In a nose-first landing, the front edge of a quadcopter's lower plate would split. This piece shields it. The aircraft weighs 7.5 N and slides over grass and concrete.

- Datum: stack centre in plan, nose towards -y; z = 0 is the plate's underside. All in mm.
- Plate: 2.5 thick. Front corners (0, -73.8) R55 and (±15.6, -71) R2.4, then sides running back to (±14.7, -34).
- Two M3 x 10 button-head screws come from below at (±12.6, -68.5), through this piece and the plate, into standoffs. They need at least 5 of thread there. Heads are 5.7 across and 1.65 high.
- The ground is 6 below the plate when the aircraft stands level; nothing here may touch it.
- A camera looks out above the plate, so rise no higher than the plate's top face.

5,000 a year.

Two surfaces need cover, the plate's front edge and its underside, so the section is an L in TPU. It is moulded, parting on the face that bears on the plate.

The lip is as high as the plate, 2.5 mm, and about 2 mm thick. It spans 28 mm with 0.15 mm of play to the edge. Below the plate the chin is 3 mm thick, and its front slopes back over the lowest 2.4 mm so that it slides over the ground instead of digging in.

At the screws the chin thins to flat 2 mm ears. The screws then have 10 - 2 - 2.5 = 5.5 mm in the standoffs. The seats are open to the side, the rear and the outer half of the front, which avoids a thin rim round each head.

The heads reach 3.65 mm below the plate, 0.65 mm lower than the chin. They clear level ground by 2.35 mm, but a stone can scrape them. A deeper chin would shield only the inner half of each head, at the cost of ground clearance; the outer half would stay open to the front.

The model, in CadQuery:

```python
"""Nose bumper. Lies under the nose of the lower plate, with a lip in front of its edge. z = 0 is the plate's underside."""

import math

import cadquery as cq

MAIN_T = 2.5
HEAD_POCKET = 6.4
SOFT_HOLE = 3.4
SOFT_PLAY = 0.15  # between a soft piece and the plate or standoff that it fits round
DRAFT = 1.5  # degrees, on the moulded pieces
CAMERA_WIDTHS, CAMERA_PLAY = (19, 20), 0.1
POST_D = 5
NOSE_POST = ((max(CAMERA_WIDTHS) + POST_D) / 2 + CAMERA_PLAY, -68.5)
LOWER_OUTLINE = [(0, -73.8, 55), (15.6, -71, 2.4), (14.7, -34, 22), (21.3, -24, 4), (26.6, -23.6, 4), (30.3, -14.7, 4), (14.3, -4.3, 8),
                 (26.8, 20.8, 3), (20.5, 26.5, 2.5), (0, 18, 12)]
SIDE_HALF = 16.8
BUMPER_T, BUMPER_CHIN_H, BUMPER_LIP_HALF, BUMPER_HALF = 3, 2.4, 14, 16
BUMPER_SEAT = 2  # flat ears under the button heads
BUMPER_FRONT = [(0, -76.2, 50), (BUMPER_HALF, -72.8, 3)]
BUMPER_CHIN = [(0, -74.6, 90), (BUMPER_HALF, -72.6, 3.2)]
BUMPER_REAR = [(BUMPER_HALF, -65, 3.4), (9.4, -65, 2.5), (6, -68, 3), (0, -68, 0)]
SIDES = (1, -1)


def whole(half):
    """The corners of a symmetric outline, from its half. A sharp corner on the centre line is a straight edge."""
    right = [c for c in half if c[0] or c[2:] != (0,)]
    return right + [(-c[0], *c[1:]) for c in reversed(half) if c[0]]


def rounded(corners, z=0):
    """A wire through the corners at height z, each rounded by its radius."""
    points = [cq.Vector(x, y) for x, y, _ in corners]
    outline = cq.Workplane("XY", origin=(0, 0, z))
    for i, (_, _, radius) in enumerate(corners):
        corner = points[i]
        back = (points[i - 1] - corner).normalized()
        ahead = (points[(i + 1) % len(points)] - corner).normalized()
        half_angle = back.getAngle(ahead) / 2
        reach = radius / math.tan(half_angle)
        start, end = corner + back * reach, corner + ahead * reach
        middle = corner + (back + ahead).normalized() * (radius / math.sin(half_angle) - radius)
        outline = outline.lineTo(start.x, start.y) if i else outline.moveTo(start.x, start.y)
        outline = outline.threePointArc((middle.x, middle.y), (end.x, end.y))
    return outline.close().val()


def pair(x, y):
    return [(side * x, y) for side in SIDES]


# The chin slopes back, so that it slides over the ground
sections = [
    rounded(whole(front + BUMPER_REAR), z)
    for z, front in ((0, BUMPER_FRONT), (BUMPER_CHIN_H - BUMPER_T, BUMPER_FRONT), (-BUMPER_T, BUMPER_CHIN))
]
body = cq.Workplane(obj=cq.Solid.makeLoft(sections, True))

# Lip
lip = (
    cq.Sketch()
    .face(rounded(whole(BUMPER_FRONT + BUMPER_REAR)))
    .face(rounded(whole(LOWER_OUTLINE)).offset2D(SOFT_PLAY)[0], mode="s")
    .push([(0, NOSE_POST[1])])
    .rect(2 * BUMPER_LIP_HALF, 2 * SIDE_HALF, mode="i")
    .reset()
)
body = body.union(cq.Workplane("XY").placeSketch(lip).extrude(MAIN_T, taper=DRAFT))

# Seats for the button heads, open to the side, the rear and the outer half of the front, so that the chin guards their inner half and no thin rim is left
seats = (
    cq.Workplane("XY", origin=(0, 0, -BUMPER_SEAT))
    .pushPoints(pair(NOSE_POST[0] + HEAD_POCKET / 2, NOSE_POST[1] + HEAD_POCKET / 2))
    .rect(2 * HEAD_POCKET, 2 * HEAD_POCKET)
    .extrude(-BUMPER_T)
    .edges("|Z")
    .fillet(HEAD_POCKET / 2)
)
fronts = (
    cq.Workplane("XY", origin=(0, 0, -BUMPER_SEAT))
    .pushPoints(pair(NOSE_POST[0] + HEAD_POCKET / 2, NOSE_POST[1]))
    .rect(HEAD_POCKET, 2 * HEAD_POCKET)
    .extrude(-BUMPER_T)
)
body = body.cut(seats.union(fronts))

result = body.pushPoints(pair(*NOSE_POST)).hole(SOFT_HOLE)
```
